This part links a mower's front roller to its swivel bearing, so that the roller trails like a shopping-trolley wheel.

Datum: the floor under the swivel axis; x points backward.
- Swivel: two bushes of 8.3 mm bore, at heights 112 to 122 and 131 to 141 mm. An 8 mm shaft collar, 8 mm high, bears on the lower one from below.
- A magnet with a 4.3 mm hole is screwed on top, its underside at 146 mm.
- Roller: 85 mm across, 58 mm wide, centred at x = 26 mm, axis 42.5 mm high. Its bushes have 8.3 mm bores and span 48 mm. It must come off at one end, where an M4 screw holds a 12 mm washer against the rod; toward the arm a push-on washer, 1 mm thick, stops it 24.2 mm from its middle.
- Above 92 mm everything turns inside a well of 50 mm radius.
- Load: 100 N upward at the roller.
- Wet soil, no paint to chip.
- 40,000 a year.

Both bearings want an 8 mm shaft, so one 8 mm rod can be swivel pin, arm and roller axle together. Bending it needs no weld, and bright 304 stainless runs in the bushes as it comes and needs no paint.

The rod comes down the swivel axis, turns aside at 92 mm, runs 38 mm out, slopes down and back to the roller's axis, and returns through the roller. At 38 mm it passes the roller's face with 38 - 4 - 29 = 5 mm to spare. Every bend has a 12 mm radius. The upper one ends at 104 mm, just where the collar starts.

The worst place is the outer bend, 46 mm from the load in plan: 100 × 46 / 50.3 mm³ = 91 MPa, well under the 200 MPa or so at which 304 yields.

Both ends are tapped M4, 9 mm deep: one for the magnet, the other for the screw that keeps the roller on.

The model, in build123d:

```python
"""Caster stem."""

from build123d import *

CASTER_TRAIL = 26
ROLLER_R = 42.5
ROLLER_HUB = 24
STEM_D, STEM_BEND, STEM_SIDE, STEM_RUN_Z, STEM_TOP = 8, 12, 38, 92, 146
STEM_THREAD = 9


def stem_corners():
    """The caster stem's way from its top to the end of its axle; the roller trails toward +x."""
    return (0, 0, STEM_TOP), (0, 0, STEM_RUN_Z), (0, -STEM_SIDE, STEM_RUN_Z), (CASTER_TRAIL, -STEM_SIDE, ROLLER_R), (CASTER_TRAIL, ROLLER_HUB + 0.3, ROLLER_R)


corners = stem_corners()
with BuildPart() as stem:
    with BuildLine() as path:
        FilletPolyline(*corners, radius=STEM_BEND)
    with BuildSketch(Plane.XY.offset(STEM_TOP)):
        Circle(STEM_D / 2)
    sweep(path=path.line)
    with Locations(Plane.XY.offset(STEM_TOP), Plane(corners[-1], z_dir=(0, 1, 0))):
        CounterBoreHole(1.65, 2, STEM_THREAD, STEM_THREAD + 3)  # M4

result = stem.part
```
